A launcher's head is turned by hand to one of eight settings, and this part clicks into a notch at each and must hold about 0.15 N m. Measured from the axis of that turn, it slides radially in a 5.8 mm plastic guide whose floor is 35 mm out, and meets a plastic collar of 26 mm radius with 90 degree notches whose bottoms lie 23.9 mm out; a coil spring, 3.4 mm across, 8.9 mm long when free and of 8.6 N/mm, stands on the guide's floor and pushes it inward. It runs dry, indoors, and one goes into each of 5,000 units a year.

Acetal slides dry on other plastics and moulds precisely, so pin and nose are one small moulding, 5.6 mm thick and 8.2 long. The nose is a half ball of R2.8. It rests on both flanks of the notch, without play, and rides out under a firm turn.

A pocket from the rear, 3.7 mm wide at its mouth, takes the spring and leaves 2.2 mm of nose. In the notch the spring is then 7.7 mm long and pushes with 1.2 x 8.6 = 10 N. On 45 degree flanks, with the nose's centre 27.9 mm from the axis, that holds 0.29 N m, about twice the need.

To leave a notch the pin moves back 0.94 mm, and its length leaves it 1.74 before it meets the guide's floor. So the rear rim, 0.95 mm wide, never touches, and the gate can lie there.

The part in CadQuery (millimetres):

```python
"""Detent pin, along z from the tip of its nose; in a notch that tip lies 25.06 mm from the axis of the head's turn, and z points outward."""

import math
import cadquery as cq

NOTCH_R = 23.9
DETENT_D = 5.6
DETENT_L = 8.2
DETENT_FLOOR_X = 35
DETENT_RIM = 0.95  # round the spring's pocket
DETENT_X = NOTCH_R + DETENT_D / 2 * (math.sqrt(2) - 1)
DETENT_SPRING = {"wire": 0.6, "outer": 3.4, "active_coils": 6, "free_length": 8.9, "fitted_length": 7.7}

r, seat = DETENT_D / 2, DETENT_FLOOR_X - DETENT_X - DETENT_SPRING["fitted_length"]
pin = (
    cq.Workplane("XZ")
    .moveTo(0, 0)
    .threePointArc((r * math.sqrt(0.5), r - r * math.sqrt(0.5)), (r, r))
    .lineTo(r, DETENT_L)
    .lineTo(r - DETENT_RIM, DETENT_L)
    .lineTo(r - 1, seat)
    .lineTo(0, seat)
    .close()
    .revolve(360, (0, 0, 0), (0, 1, 0))
)

result = pin
```
